Eight of these inserts a year go into the aluminium (6061-T6) links of a small figure, one at each main pivot. The pivot is a shoulder screw held at one end only: its shoulder is 5.97 mm across, followed by a thinner neck and an M5 thread that screws into the aluminium. The insert sits in a 9 mm recess, 4 mm deep, flush with the link's face, and the screw's shoulder must end 2 mm below that face. Tightening to 4 N m pulls the shoulder down with about 5.3 kN, and a tug on the arm adds up to 3.7 N m of bending.

The screw's shoulder has only a narrow ring to stand on. Round a 5.1 mm hole that ring is 7.6 mm², so 5.3 kN presses with 700 MPa. Bending adds 3.7 N m / 9.8 mm³ = 380 MPa at its edge. Aluminium would yield at a fraction of this.

The insert is therefore 42CrMo4, hardened to 45 HRC, which yields at about 1,250 MPa. It spreads the load over 35 mm² underneath, where the aluminium sees 150 MPa plus 70 from bending.

A 6 mm bore, 2 mm deep, surrounds the end of the shoulder and locates it sideways. Below it, 2 mm of floor carries the clamp force. The outside is 9.03 mm for a press fit.

It is turned soft with stock left on, hardened, then ground outside and underneath, and turned to size in the bore and on the floor, which 45 HRC still allows. Hardening distorts it, and these faces decide how square the pivot stands.

No tool leaves a sharp corner between bore and floor. The shoulder's edge is only 0.015 mm from the wall, so a corner radius of 0.2 mm would hold a sharp-edged shoulder 0.12 mm off the floor. The bore therefore has a groove at its foot, 6.5 mm across and 0.5 mm high, into which the tool runs out. With the same radius in the groove's corner, the floor is flat to 6.1 mm across, so the shoulder stands on its whole ring. Between the groove and the lead-in, 1.2 mm of the bore's wall is left to locate the shoulder.

The model, in build123d:

```python
"""Pivot cup."""

from build123d import *

LEAD = 0.3  # lead-in of bores, spigots and threads
PIVOT_D = 6
PIVOT_PILOT = 2
CUP_D = 9
CUP_LONG = 4
CUP_HOLE = 5.1
CUP_TIGHT = 0.03
RELIEF_D, RELIEF_HIGH = 6.5, 0.5  # groove at the bore's foot, for the tool's run-out
Z = Vector(0, 0, 1)
CUT = Mode.SUBTRACT


def turned(outline, at=(0, 0, 0), along=Z, mode=Mode.ADD):
    """A body of revolution from its (radius, height) outline."""
    with BuildPart() as body:
        with BuildSketch(Plane.XZ):
            Polygon(*outline, align=None)
        revolve(axis=Axis.Z)
    add(body.part.moved(Location(Plane(at, z_dir=along))), mode=mode)


def pin(d, start, end, at=(0, 0, 0), along=Z, edge=0, mode=Mode.ADD):
    """A cylinder, with both ends chamfered by edge."""
    r = d / 2
    rim = [(r - edge, start), (r, start + edge), (r, end - edge), (r - edge, end)] if edge else [(r, start), (r, end)]
    turned([(0, start), *rim, (0, end)], at, along, mode)


def hole(d, depth, at, along, lead=LEAD, point=True):
    """A drilled hole, from a face at `at` inward, with its lead-in and the drill's point."""
    r = d / 2
    mouth = [(r + lead, 0), (r, lead)] if lead else [(r, 0)]
    turned([(0, 0), *mouth, (r, depth), (0, depth + (0.3 * d if point else 0))], at, along, CUT)


with BuildPart() as cup:
    pin(CUP_D + CUP_TIGHT, -CUP_LONG, 0, edge=LEAD)
    hole(PIVOT_D, PIVOT_PILOT, (0, 0, 0), -Z, point=False)
    pin(RELIEF_D, -PIVOT_PILOT, RELIEF_HIGH - PIVOT_PILOT, mode=CUT)
    hole(CUP_HOLE, CUP_LONG, (0, 0, 0), -Z, 0)

result = cup.part
```
